What joins the leg of our hopping drone to its frame? Two of these brackets, one on each side, so 100 a year.

Put the datum on the frame's underside at the bracket's centre, with x outward from the leg and y along the bracket. The frame is 2.28 mm thick and has countersunk M2 holes at y = ±10.5. The leg has two upright plates, 2.28 mm thick, centred at y = ±6.64. Their ears lie between 1.8 and 10 mm below the frame, from x = −5.1 to +4.8. Each ear has a 3.5 mm hole at x = 0, 5 mm down.

Reckon with 32 N along the leg at every landing, and with rocking when the drone lands at a tilt. The joint must not work loose over 100,000 landings. The frame has to come off the leg for repair; the plates need not.

Play is the danger here, so each plate sits in a fork and one pin crosses everything. The block is 9.5 x 28 x 10 mm, printed in PA12 powder, with two slots 2.48 mm wide. That leaves 0.1 mm for epoxy on each face of a plate.

A 3.5 mm spring pin, 28 mm long, runs through all four cheeks. Its bore is reamed in line after printing, as a printed bore would not be true enough. So the program draws it as printed, at 3.2 mm: the full 3.5 mm would leave the reamer no stock to true it with. The cheeks give the pin about 16 mm of length, less 6 mm where the insert holes open into its bore, so 32 N presses on the nylon with only 0.9 MPa.

For the frame's screws there are two 3 mm holes for heat-set M2 inserts, so the frame can come off repeatedly. The inserts are 3 mm long and end 0.25 mm above the pin's reamed bore.

An arch 7 mm wide lightens the middle and leaves inner cheeks of 1.9 mm. The slots' mouths are chamfered to lead the plates in. A small heel stands out on the outer side.

The part in FreeCAD (millimetres):

```python
"""Leg bracket. A double fork for the truss ears; origin on top, +x outward."""

import FreeCAD as App
import Part
from FreeCAD import Vector

INSERT_D = 3
PLATE_T = 2.28
PLATE_GAP = 11
PIN_D = 3.5
PRINTED_PIN_HOLE = PIN_D - 0.3  # drawn as printed, and then reamed in line to PIN_D
PIN_DROP = 5
BRACKET_W, BRACKET_H, BRACKET_HEEL = 9.5, 10, 1.6
BRACKET_L, BRACKET_BRIDGE, BRACKET_SCREWS = 28, 1.5, 21

bracket = Part.makeBox(BRACKET_W, BRACKET_L, BRACKET_H, Vector(-BRACKET_W / 2, -BRACKET_L / 2, -BRACKET_H))

heel_y = PLATE_GAP / 2 - 0.1
heel_top = Vector(BRACKET_W / 2 + BRACKET_HEEL, -heel_y, 0)
heel_mid = Vector(BRACKET_W / 2 + 1.2, -heel_y, -4)
heel_end = Vector(BRACKET_W / 2, -heel_y, -7.5)
corner = Vector(BRACKET_W / 2, -heel_y, 0)
heel = Part.Wire([
    Part.Arc(heel_top, heel_mid, heel_end).toShape(),
    Part.LineSegment(heel_end, corner).toShape(),
    Part.LineSegment(corner, heel_top).toShape(),
])
bracket = bracket.fuse(Part.Face(heel).extrude(Vector(0, 2 * heel_y, 0))).removeSplitter()

slot_w = PLATE_T + 0.2
for s in (-1, 1):
    y = s * (PLATE_GAP + PLATE_T) / 2
    bracket = bracket.cut(Part.makeBox(2 * BRACKET_W, slot_w, BRACKET_H,
                                       Vector(-BRACKET_W, y - slot_w / 2, -BRACKET_BRIDGE - BRACKET_H)))

# lightening arch
arch = Part.makeBox(2 * BRACKET_W, 7, 16, Vector(-BRACKET_W, -3.5, -BRACKET_H - 8))
arch = arch.makeFillet(1, [e for e in arch.Edges if abs(e.Length - 2 * BRACKET_W) < 0.01])
bracket = bracket.cut(arch).removeSplitter()

mouths = [e for e in bracket.Edges
          if abs(e.CenterOfMass.z + BRACKET_H) < 0.01 and e.BoundBox.YLength < 0.01
          and PLATE_GAP / 2 - 0.2 < abs(e.CenterOfMass.y) < BRACKET_L / 2 - 1]
bracket = bracket.makeChamfer(0.4, mouths)

bracket = bracket.cut(Part.makeCylinder(PRINTED_PIN_HOLE / 2, BRACKET_L,
                                        Vector(0, -BRACKET_L / 2, -PIN_DROP), Vector(0, 1, 0)))
sink_r = PIN_D / 2 + 0.3
for s in (-1, 1):
    # 90 degree countersink: as deep as its radius
    bracket = bracket.cut(Part.makeCone(sink_r, 0, sink_r,
                                        Vector(0, s * BRACKET_L / 2, -PIN_DROP), Vector(0, -s, 0)))
for s in (-1, 1):
    bracket = bracket.cut(Part.makeCylinder(INSERT_D / 2, PIN_DROP, Vector(0, s * BRACKET_SCREWS / 2, -PIN_DROP)))

result = bracket.removeSplitter()
Part.show(result)
```
